Background: a cylinder's rod moves a tool plate that has its own guides, so the link between them must push and pull but not force the two into line. Yearly need: 1,500.

Requirements, in mm from the back of the plate:
- The end at the plate is trapped in a recess 15.0 across and 4.2 deep, which also holds a plastic ring 0.8 thick. The way out is a 10.7 hole, ending at 6.35.
- Float at least 0.5 sideways each way; end play 0.1 to 0.3.
- Rod: #10-32 thread starting 3 behind a 3.6 point. The point must rest 6.3 behind the plate. A jam nut, 3.2 thick, locks it.
- The cylinder's nose comes to 24.3.
- A spanner must hold the part while the nut is tightened.
- Load 160 N pushing, 142 N pulling.

A flange on a barrel does this job: it pushes with its face, pulls with its back and slides sideways. I turn it from heat-treated 42CrMo4 bar, since the face rubs under load and the thread is locked hard, and blacken it.

The flange is 13.8 mm across and 3.2 mm thick. In the recess that leaves 0.6 mm of float each way and, with the plastic ring, 0.2 mm of end play. The barrel is 9.5 mm, which gives the same 0.6 mm in the 10.7 mm hole.

At 17.3 mm long, with the jam nut behind, it ends at 20.5 mm and stays clear of the cylinder's nose. The hole is 11 mm deep, so its floor stops the rod's point at 6.3 mm. Two flats, 7.9 mm apart and 5 mm long, take a 5/16 in spanner behind the recess.

The part in CadQuery (millimetres):

```python
"""Coupler spool. The flange's face is z = 0, and the rod screws into the other end."""

import cadquery as cq

EDGE = 0.4  # chamfer on corners
BREAK = 0.25  # chamfer that only breaks an edge
MOUTH = 0.3  # chamfer at the mouths of small holes
UNF_10_D, UNF_10_DRILL = 4.8, 4.05
SPOOL_D, SPOOL_L, SPOOL_THREAD_L = 9.5, 17.3, 9.5
SPOOL_FLATS, SPOOL_FLATS_L = 7.9, 5  # for a 5/16 in spanner
FLANGE_D, FLANGE_T = 13.8, 3.2
ROD_ENGAGED = 11

# Flange and barrel
spool = (
    cq.Workplane("XY")
    .circle(FLANGE_D / 2)
    .extrude(FLANGE_T)
    .edges("%CIRCLE")
    .chamfer(BREAK)
    .faces(">Z")
    .workplane()
    .circle(SPOOL_D / 2)
    .extrude(SPOOL_L - FLANGE_T)
    .faces(">Z")
    .edges()
    .chamfer(EDGE)
)

# Tapped hole for the rod
spool = (
    spool.faces(">Z")
    .workplane()
    .hole(UNF_10_DRILL, ROD_ENGAGED)
    .faces(">Z")
    .workplane()
    .hole(UNF_10_D, SPOOL_THREAD_L)
    .faces(">Z")
    .edges(cq.selectors.RadiusNthSelector(0))
    .chamfer(MOUTH)
)

# Spanner flats
spool = (
    spool.faces(">Z")
    .workplane()
    .rarray(1, SPOOL_FLATS + SPOOL_D, 1, 2)
    .rect(SPOOL_D, SPOOL_D)
    .cutBlind(-SPOOL_FLATS_L)
)

result = spool
```
